Two of these, one at each end, carry a 0.5 kg aluminium heater profile at up to 155 °C, let its air through and keep out a 12 mm finger; 60,000 are needed a year. From the grille's inner face (z = 0, heater below) and the back plate's rear face (x = 0), the profile ends at z = −8.5, with a back wall at x = 18 to 21.3, a central key 3.1 mm thick reaching x = 28 and a central nose fin 2.2 mm thick reaching x = 127. The plate is 2.4 mm thick and has a raised seat at x = 4.4 for a 2.9 mm tapping screw at z = −4.6, its tip at x = 12, and windows 6.4 × 2.6 mm at y = ±21 just under z = 0; the shell's inside is y = ±25.5 with a 25.5 mm nose radius about x = 106, with slots 3.5 mm high at y = ±15, z = −1.75, and at one end two sheathed leads, 2.5 mm thick, run rearward at y = ±15.6, then out through the grille, whose outer face they pass at x = 14.6.

The profile's heat rules out polyamide, so this is PPS-GF40, injection moulded with a flat parting at the inner face. One tool serves both ends.

Air passes through U-shaped slots 3.4 mm wide at 5.2 mm pitch, which leave bars of 1.8 mm. Cross ribs, 1.7 mm wide, tie the bars together.

A saddle holds the profile's back: two cheeks stand astride the key, notched for the back wall with 0.2 mm of play. A fork takes the nose fin. Both grip 4 mm of the profile's length, and no screw touches the metal. The saddle keeps the hot wall 13.6 mm from the plate's seat.

The screw's pilot hole is 2.5 mm, since filled PPS is brittle, and a slide forms it. Tongues enter the plate and lugs enter the shell's slots. Two slots run out at the back, so leads already welded at both ends can be laid in. Grips 2.2 mm apart hold their sheaths.

The model, in CadQuery:

```python
"""Grille. Its inner face lies on z = 0."""

import math

import cadquery as cq

TOP = 184
BOTTOM = 49
MID = (TOP + BOTTOM) / 2
SIDE = 27.5
NOSE_X = 106
PLATE = 2.4
WALL = 1.7
PLAY = 0.2
DRAFT = 0.5
INSIDE = SIDE - 2
GRILLE_T, SLOT_X, SLOT_W, SLOT_PITCH, LOOPS = 4, 7.5, 3.4, 5.2, 4
CROSS, CROSS_X, CROSS_PITCH = 6, 24, 15.5
LUG_Y, TONGUE_Y, LUG_W, LUG_T = 15, 21, 6, 2.4  # lugs and tongues
FORK_L, FORK_W, FORK_DEEP, GRIP, GRIP_X = 2.2, 7, 4, 3, CROSS_X + CROSS_PITCH
SADDLE_X, SADDLE_BOSS, SADDLE_END, SADDLE_W, SADDLE_HOLE = 4.4, 13.5, 26, 7, 4.6  # its screw lies so far under the inner face
SADDLE_PILOT = 2.5  # wide for a 2.9 mm screw, since filled PPS is brittle
SHEATH_D = 2.5
LEAD_SQUEEZE = 0.3
LEAD_Y = 3 * SLOT_PITCH
HEATER_LONG = 110
HEATER_BACK = 18
LOOP_WALL = 3.3
FIN_T = 2.2


def span(u0, u1, v0, v1, z=0):
    """A rectangle between bounds, at height z."""
    return (
        cq.Workplane("XY", origin=(0, 0, z))
        .center((u0 + u1) / 2, (v0 + v1) / 2)
        .rect(abs(u1 - u0), abs(v1 - v0))
    )


def loop(r, w, z):
    """The outline of a slot of width w that loops round the nose, at height z."""
    lead = r == LEAD_Y  # two slots run out at the back, so that the welded leads are laid in
    x, a, b = 0 if lead else SLOT_X, r - w / 2, r + w / 2
    outline = (
        cq.Workplane("XY", origin=(0, 0, z))
        .moveTo(x, -b)
        .lineTo(NOSE_X, -b)
        .threePointArc((NOSE_X + b, 0), (NOSE_X, b))
        .lineTo(x, b)
    )
    if lead:
        outline = outline.lineTo(x, a)
    else:
        outline = outline.threePointArc((x - w / 2, r), (x, a))
    outline = (
        outline.lineTo(NOSE_X, a)
        .threePointArc((NOSE_X + a, 0), (NOSE_X, -a))
        .lineTo(x, -a)
    )
    if not lead:
        outline = outline.threePointArc((x - w / 2, -r), (x, -b))
    return outline.close().val()


def saddle_pilot():
    return (
        cq.Workplane("YZ", origin=(SADDLE_X, 0, 0))
        .center(0, -SADDLE_HOLE)
        .circle(SADDLE_PILOT / 2)
        .extrude(SADDLE_BOSS - SADDLE_X + 1)
    )


rim, gap = INSIDE - PLAY, TOP - GRILLE_T - MID - HEATER_LONG / 2

grille = (
    cq.Workplane("XY")
    .moveTo(PLATE, -rim)
    .lineTo(NOSE_X, -rim)
    .threePointArc((NOSE_X + rim, 0), (NOSE_X, rim))
    .lineTo(PLATE, rim)
    .close()
    .extrude(GRILLE_T, taper=1)
)

# slots, narrower towards the inner face
grille = grille.cut(
    cq.Workplane("XY", origin=(0, 0, GRILLE_T))
    .center((SLOT_X + NOSE_X) / 2, 0)
    .slot2D(NOSE_X - SLOT_X + SLOT_W, SLOT_W)
    .extrude(-GRILLE_T, taper=1)
)
slot_w_inner = SLOT_W - 2 * GRILLE_T * math.tan(math.radians(1))
for r in [SLOT_PITCH * (i + 1) for i in range(LOOPS)]:
    slot = cq.Solid.makeLoft([loop(r, SLOT_W, GRILLE_T), loop(r, slot_w_inner, 0)], True)
    grille = grille.cut(cq.Workplane(obj=slot))

# cross ribs, a little under the bars
grille = grille.union(
    cq.Workplane("XY")
    .pushPoints([(CROSS_X + i * CROSS_PITCH, 0) for i in range(CROSS)])
    .rect(WALL, 2 * rim - 2)
    .extrude(GRILLE_T - 0.8, taper=1)
)
grille = grille.union(
    span(NOSE_X + SLOT_PITCH / 2, NOSE_X + rim - 1, -WALL / 2, WALL / 2).extrude(GRILLE_T - 0.8, taper=1)
)

# lugs for the shell's slots, tongues for the plate's windows
nose = cq.Workplane("XY", origin=(NOSE_X, 0, 0))
lugs = (
    nose.circle(INSIDE + 1.3)
    .extrude(-LUG_T, taper=1)
    .cut(nose.circle(rim - 2).extrude(-LUG_T, taper=-1))
    .intersect(
        nose.pushPoints([(rim, -LUG_Y), (rim, LUG_Y)])
        .rect(2 * rim, LUG_W)
        .extrude(-LUG_T, taper=1)
    )
)
tongues = (
    cq.Workplane("XY")
    .pushPoints([(PLATE + PLAY, -TONGUE_Y), (PLATE + PLAY, TONGUE_Y)])
    .rect(2 * PLATE, LUG_W)
    .extrude(-LUG_T, taper=1)
)
grille = grille.union(lugs).union(tongues)

# fork on the profile's nose fin
grille = grille.union(
    cq.Workplane("XY")
    .center(NOSE_X + (LOOPS - 0.5) * SLOT_PITCH, 0)
    .rect(FORK_L, FORK_W)
    .extrude(-gap - FORK_DEEP, taper=1)
)

# saddle: a boss for the screw, and two cheeks astride the profile's key and back wall
grille = grille.union(
    span(SADDLE_X - 0.2, SADDLE_BOSS, -SADDLE_W / 2, SADDLE_W / 2).extrude(PLAY - gap, taper=DRAFT)
)
for s in (-1, 1):
    grille = grille.union(
        span(SADDLE_BOSS - 1, SADDLE_END, s * SLOT_W / 2, s * SADDLE_W / 2).extrude(-gap - FORK_DEEP, taper=DRAFT)
    )
grille = grille.cut(
    span(HEATER_BACK - PLAY, HEATER_BACK + LOOP_WALL + PLAY, -SADDLE_W, SADDLE_W, z=PLAY - gap).extrude(-gap, taper=-1)
)
grille = grille.cut(span(SADDLE_X - 1, SADDLE_X, -SADDLE_W, SADDLE_W).extrude(-gap))
grille = grille.cut(saddle_pilot())

# grips that keep the leads off the profile
grille = grille.union(
    cq.Workplane("XY")
    .pushPoints([(GRIP_X, y + s * (SHEATH_D - LEAD_SQUEEZE + WALL) / 2) for y in (-LEAD_Y, LEAD_Y) for s in (-1, 1)])
    .rect(GRIP, WALL)
    .extrude(-GRIP, taper=DRAFT)
)
grille = grille.cut(
    span(NOSE_X, NOSE_X + rim, -FIN_T / 2 - PLAY, FIN_T / 2 + PLAY, z=PLAY - gap).extrude(-gap, taper=-1)
)

result = grille
```
